The wrist of an industrial arm swings ±120° between two cheeks 170 mm apart, whose ends are rounded to 108 mm about the swing axis, and carries the tool's drive. Behind their ends the cheeks narrow, to 97 mm either side of their middle line 290 mm back. From the point where swing and tool axes cross, it meets a reducer's carrier at 42 mm on one side (144 mm pilot, M12 screws on a 57 mm radius, the 174 mm case starting at 48 mm), a bearing cartridge at 68 mm on the other (70 mm pilot, six M6 on 87 mm, inside a 122 mm housing), and the tool reducer at 174 mm in front (184 mm pilot, 224 mm flange, eight M10 on 204 mm), with a greased mitre pair inside that needs a 70 mm way along the tool axis. A 200 kg load hangs 510 mm ahead, an emergency stop passes 6,000 N m through the carrier, and 300 a year go into dusty halls.

Three bearing seats round a closed gear room call for a cored casting. Ductile iron is strong enough to keep the general wall near 12 mm in so little room.

The barrel is 160 mm wide. That leaves 5 mm to each cheek, so its sides can stay as cast. The front must widen to the 224 mm flange, so its shoulders begin 129 mm from the swing axis, 21 mm clear of the cheeks' ends, and lean back to allow the full swing, where about 5 mm is left to the cheeks' narrowing flanks.

Thirteen M12 screws hold the carrier. At 55 kN each they pass 13 × 55 × 0.15 × 0.057 = 6.1 kN m by friction, just over the 6.0 asked. None stands toward the tool, where 20 mm threads would break into the mitre gear's way.

The piece is cast on its side round one core, and then milled on four sides, and drilled and reamed on a fifth, the top, for two mastering holes.

The model, in build123d:

```python
"""Wrist body."""

import math
from functools import cache
from typing import NamedTuple
from build123d import *

STOCK, DRAFT = 3, 1.2  # on machined faces of castings; degrees. Most of their inside corners are drawn sharp
DOWEL_D, DOWEL_L = 8, 16  # diamond pins: the round half is pressed into one part, and the relieved head clocks the other, which a pilot centres
ZERO_D, ZERO_DEPTH = 6, 6  # mastering holes: with an axis at zero, the gauge's two pins enter one in each link
PITCH = {3: 0.5, 4: 0.7, 5: 0.8, 6: 1, 8: 1.25, 10: 1.5, 12: 1.75, 16: 2, 20: 2.5}
TAP_DRILL = {3: 2.5, 4: 3.3, 5: 4.2, 6: 5, 8: 6.8, 10: 8.5, 12: 10.2, 16: 14, 20: 17.5}
CLEARANCE = {3: 3.4, 4: 4.5, 5: 5.5, 6: 6.6, 8: 9, 10: 11, 12: 13.5, 16: 17.5}
COUNTERBORE = {5: 10, 6: 11, 8: 15, 10: 18, 12: 20, 16: 26}
DRILL_POINT = 140


def top(z, x=0, y=0):
    return Plane((x, y, z), (1, 0, 0), (0, 0, 1))


def under(z, x=0, y=0):
    return Plane((x, y, z), (1, 0, 0), (0, 0, -1))


def near(y, x=0, z=0):
    return Plane((x, y, z), (1, 0, 0), (0, -1, 0))


def far(y, x=0, z=0):
    return Plane((x, y, z), (1, 0, 0), (0, 1, 0))


def front(x, y=0, z=0):
    return Plane((x, y, z), (0, 1, 0), (1, 0, 0))


def polar(r, angle, centre=(0, 0)):
    return centre[0] + r * math.cos(math.radians(angle)), centre[1] + r * math.sin(math.radians(angle))


def circle_of(pcd, count, start=0):
    return [polar(pcd / 2, start + 360 * k / count) for k in range(count)]


def disc(plane, d, bore=0):
    with BuildSketch(plane) as s:
        Circle(d / 2)
        if bore:
            Circle(bore / 2, mode=Mode.SUBTRACT)
    return s.sketch


def pad(plane, w, h, r=0):
    with BuildSketch(plane) as s:
        RectangleRounded(w, h, r) if r else Rectangle(w, h)
    return s.sketch


def outline(plane, points):
    """A polygon; a third number rounds that corner."""
    flat = [p[:2] for p in points]
    area = sum(a[0] * b[1] - a[1] * b[0] for a, b in zip(flat, flat[1:] + flat[:1]))
    with BuildSketch(plane) as s:
        Polygon(*(flat if area > 0 else flat[::-1]), align=None)
        for p in points:
            if len(p) == 3:
                fillet(s.vertices().sort_by_distance((p[0], p[1], 0))[0], p[2])
    return s.sketch


def half_section(points):
    """(radius, z) corners of a piece that is revolved about Z."""
    return outline(Plane.XZ, points)


class Facing(NamedTuple):
    """A round face, cleaned up between two diameters."""
    plane: Plane
    d: float
    inner: float = 0
    over: float = STOCK + 1

    def cutters(self):
        return [Solid.make_cylinder(self.d / 2, self.over, self.plane)]


class Bore(NamedTuple):
    """A round recess; inner is the opening in its floor. One with a lead-in is a seat, and is finished."""
    plane: Plane
    d: float
    depth: float
    inner: float = 0
    lead: float = 0

    def cutters(self):
        r = self.d / 2
        mouth = [(r, -self.lead), (r + self.lead, 0)] if self.lead else [(r, 0)]
        return turned_cutters(self.plane, [(0, 0)], [(0, -self.depth), (r, -self.depth), *mouth, (0, 0)])


class Holes(NamedTuple):
    """kind: tapped, clear (for a screw of that size), drilled or reamed. sink: depth of the counterbore. over: metal that may stand above the plane."""
    plane: Plane
    points: list
    kind: str
    size: float
    depth: float
    sink: float = 0
    over: float = 0
    pitch: float = 0
    spare: float = 0  # how much deeper than the reamer the drill goes

    @property
    def lead(self):
        return self.pitch or PITCH[self.size]

    @property
    def drill(self):
        if self.kind == "tapped":
            return self.size - self.pitch if self.pitch else TAP_DRILL[self.size]
        return CLEARANCE[self.size] if self.kind == "clear" else self.size - 0.2 * (self.kind == "reamed")

    @property
    def drill_depth(self):
        return self.depth + (2 * self.lead if self.kind == "tapped" else self.spare)

    @property
    def point(self):
        return self.drill / 2 / math.tan(math.radians(DRILL_POINT / 2))

    def cutters(self):
        r = self.drill / 2
        side = [(0, -self.drill_depth - self.point), (r, -self.drill_depth)]
        if self.drill_depth > self.depth:
            side += [(r, -self.depth)]
        if self.kind in ("tapped", "reamed"):
            side += [(self.size / 2, -self.depth)]
        if self.sink:
            side += [(side[-1][0], -self.sink), (COUNTERBORE[self.size] / 2, -self.sink)]
        return turned_cutters(self.plane, self.points, [*side, (side[-1][0], self.over), (0, self.over)])

    def seats(self):
        """Where the screws' heads bear."""
        return [self.plane.location * Pos(u, v, -self.sink) for u, v in self.points]

    def threads(self):
        at = self.plane.from_local_coords
        return [{"male": False, "d": self.size, "pitch": self.lead, "from": tuple(at((u, v, 0))), "to": tuple(at((u, v, -self.depth)))} for u, v in self.points]


def turned_cutters(plane, points, side):
    tool = Solid.revolve(half_section(side).face(), 360, Axis.Z)
    return [plane.location * Pos(u, v) * tool for u, v in points]


def cutters(features):
    return [c for f in features for c in f.cutters()]


class Reducer(NamedTuple):
    """Cycloidal reducer. Its output face lies on z = 0 and looks to +z; depths run back from there."""
    out_d: float
    body_d: float
    flange_d: float
    nose: float  # depth of the case's front
    flange_at: float
    flange_t: float
    length: float
    bore: float
    case_points: list
    case_screw: int
    case_sink: float
    ratio: float

    @property
    def back(self):
        return self.flange_at + self.flange_t


RV1 = Reducer(350, 383, 440, 6, 6, 45, 116, 112, circle_of(412, 18, 10), 12, 13, 35.6)
RV2 = Reducer(266, 312, 350, 9, 9, 27, 180, 60, circle_of(331, 30, 6), 10, 0, 200)
RV3 = Reducer(250, 284, 325, 8, 10, 26, 132, 60, circle_of(302, 24, 7.5), 10, 11, 185)
RV4 = Reducer(186, 220, 262, 8, 42, 26, 104, 62, circle_of(242, 12, 15), 10, 0, 36.75)
RV5 = Reducer(144, 174, 202, 6, 76, 12, 86, 36, circle_of(188, 20, 9), 8, 0, 135)
RV6 = Reducer(164, 184, 224, 2, 2, 56, 70, 36, circle_of(204, 8), 10, 0, 100)
RV5_POINTS = [polar(57, 180 + 22 * k) for k in range(-6, 7)]
CASE_DOWEL = {1: polar(206, 5.5), 2: polar(165.5, 0), 3: polar(151, 0), 4: polar(121, 0), 5: polar(94, 0), 6: polar(102, 22.5)}
CARRIER_DOWEL = {1: polar(156, 232), 2: polar(120, 45), 3: polar(102, 82), 4: polar(80, 90), 5: polar(57, 24), 6: polar(73, 0)}
GREASE_D = 8
REDUCERS = {1: RV1, 2: RV2, 3: RV3, 4: RV4, 5: RV5, 6: RV6}


def opposite(face, point, depth=0):
    """The plane of the piece that lies on a reducer's output face, at a point of that face."""
    return Plane(face.from_local_coords((*point, -depth)), face.x_dir, -face.z_dir)


def dowel_hole(plane):
    return Holes(plane, [(0, 0)], "reamed", DOWEL_D, DOWEL_L / 2)


def carrier_dowel(n, face):
    return dowel_hole(opposite(face, CARRIER_DOWEL[n]))


def case_dowel(n, face):
    """In the seat of the flange, which is in front of it at J5 and behind it elsewhere."""
    rv = REDUCERS[n]
    return dowel_hole(opposite(face, CASE_DOWEL[n], rv.flange_at) if n == 5 else face.shift_origin(face.from_local_coords(CASE_DOWEL[n])).offset(-rv.back))


def zero_hole(plane):
    return Holes(plane, [(0, 0)], "reamed", ZERO_D, ZERO_DEPTH, over=2)


PLUG_THREAD, PLUG_PITCH, PLUG_DEPTH = 12, 1.5, 15  # DIN 908 M12 x 1.5


def plug_hole(plane, passage):
    return [Facing(plane, 22, over=14), Holes(plane, [(0, 0)], "tapped", PLUG_THREAD, PLUG_DEPTH, pitch=PLUG_PITCH), Holes(plane, [(0, 0)], "drilled", GREASE_D, passage)]


COVER_R = 106
CHEEK_Y = 85
HOUSING_D = 122
J5_FACE = 42  # the J5 carrier's face
FORK_GAP = 5  # between the wrist and the cheeks, which both stay as cast
WRIST_R, WRIST_HALF, WRIST_WALL, J6_SEAT_X, J5_SWING = 90, CHEEK_Y - FORK_GAP, 12, 174, 120
J6_FACE = J6_SEAT_X + RV6.back
CARTRIDGE_D, CARTRIDGE_FLANGE, CARTRIDGE_POINTS, CARTRIDGE_WELL_D = 70, 104, circle_of(87, 6), HOUSING_D + 10
J5_WELL_Y, J5_WELL_D, J5_WELL_X = J5_FACE + 4 + STOCK, RV5.body_d + 6, 56  # the well round the J5 reducer is open behind that x
NOSE_ROOM_D = 70  # round the J6 reducer's nose and its mitre gear
CARTRIDGE_SEAT, WRIST_PLUGS = near(-68), [under(-96, 84), under(-89, 0, -18)]
WRIST_DOWELS = [carrier_dowel(5, near(J5_FACE)), case_dowel(6, front(J6_FACE))]
WRIST_CUTS = [
    Facing(front(J6_SEAT_X), RV6.flange_d + 6, RV6.body_d - 8),
    Bore(front(J6_SEAT_X), RV6.body_d, RV6.length - RV6.back + 2, 2 * (WRIST_HALF - WRIST_WALL), 1),
    Holes(front(J6_SEAT_X), RV6.case_points, "tapped", 10, 17),
    Facing(far(J5_FACE + 4), RV5.body_d + 2, RV5.out_d - 8),
    Bore(far(J5_FACE + 4), RV5.out_d, 4, 0, 0.5),
    Holes(far(J5_FACE), RV5_POINTS, "tapped", 12, 20),
    Facing(CARTRIDGE_SEAT, CARTRIDGE_FLANGE + 3, CARTRIDGE_D - 8),
    Bore(CARTRIDGE_SEAT, CARTRIDGE_D, 22, CARTRIDGE_D - 8, 1),
    Holes(CARTRIDGE_SEAT, CARTRIDGE_POINTS, "tapped", 6, 13),
    *(f for p in WRIST_PLUGS for f in plug_hole(p, 0)[:2]),
    *WRIST_DOWELS,
    zero_hole(top(WRIST_R, 0, -60)), zero_hole(top(RV6.flange_d / 2 - 2, J6_SEAT_X - 30)),  # J6's gauge sits on the tool flange's pin hole
]


@cache
def wrist_skin():
    r = RV6.flange_d / 2
    lean = J5_SWING - 3 - 90  # the shoulders that clear the cheeks, which fall away toward their waist
    with BuildPart() as skin:
        revolve(front(0).location * half_section([(0, -20), (WRIST_R + 1, -20), (WRIST_R + 1, 0), (WRIST_R + 4, 55, 200), (r - 1, J6_SEAT_X - 22, 60), (r - 1, J6_SEAT_X + STOCK), (0, J6_SEAT_X + STOCK)]), Axis.X)
        extrude(pad(front(0), 300, 300), -30, mode=Mode.SUBTRACT)
        tip = (COVER_R + 1 + FORK_GAP) / math.cos(math.radians(lean))
        for s in (-1, 1):
            extrude(outline(near(s * WRIST_HALF), [(-30, -150), polar(175, lean - 90, (tip, 0)), (tip, 0, 25), polar(175, 90 - lean, (tip, 0)), (-30, 150)]), -s * 60, taper=-DRAFT, mode=Mode.SUBTRACT)
            extrude(disc(near(0), 2 * WRIST_R + 3), s * WRIST_HALF, taper=DRAFT)
        for well in (disc(far(J5_WELL_Y), J5_WELL_D), pad(far(J5_WELL_Y, J5_WELL_X - 100), 200, 300)):
            extrude(well, 55, taper=-DRAFT, mode=Mode.SUBTRACT)
    return skin.part


@cache
def wrist_rooms():
    """The mitre gears' room with its bores. Its walls follow the outside, but for the bosses of the J5 bolts and the cartridge."""
    r, inside = RV6.body_d / 2 - STOCK, WRIST_R - WRIST_WALL
    with BuildPart() as room:
        revolve(front(0).location * half_section([(0, 0), (inside - 1, 0), (inside + 4, 60, 200), (r - 1, 110, 200), (r - 1, J6_SEAT_X), (0, J6_SEAT_X)]), Axis.X)
        extrude(disc(near(0), 2 * inside), WRIST_HALF, both=True)
        extrude(pad(front(-WRIST_R), 2 * (WRIST_HALF - WRIST_WALL), 300), 300, mode=Mode.INTERSECT)
        for boss in (pad(far(10, J5_WELL_X + 6 - 100), 200, 300), disc(far(J5_FACE - 8), J5_WELL_D + 2 * WRIST_WALL), disc(near(-46), CARTRIDGE_WELL_D + 2 * WRIST_WALL + 4)):
            extrude(boss, WRIST_HALF, mode=Mode.SUBTRACT)
        extrude(disc(front(0), NOSE_ROOM_D), J6_SEAT_X)
        extrude(disc(near(0), NOSE_ROOM_D - 2), -NOSE_ROOM_D / 2 + 2)
        extrude(disc(front(J6_SEAT_X - 11), 2 * r), 36)
        extrude(disc(CARTRIDGE_SEAT.offset(STOCK), CARTRIDGE_WELL_D), 35)
        extrude(disc(near(0), CARTRIDGE_D - 2 * STOCK), WRIST_HALF + 25)
    return room.part


with BuildPart() as wrist:
    add(wrist_skin())
    add(wrist_rooms(), mode=Mode.SUBTRACT)
    add(cutters(WRIST_CUTS), mode=Mode.SUBTRACT)

result = wrist.part
```
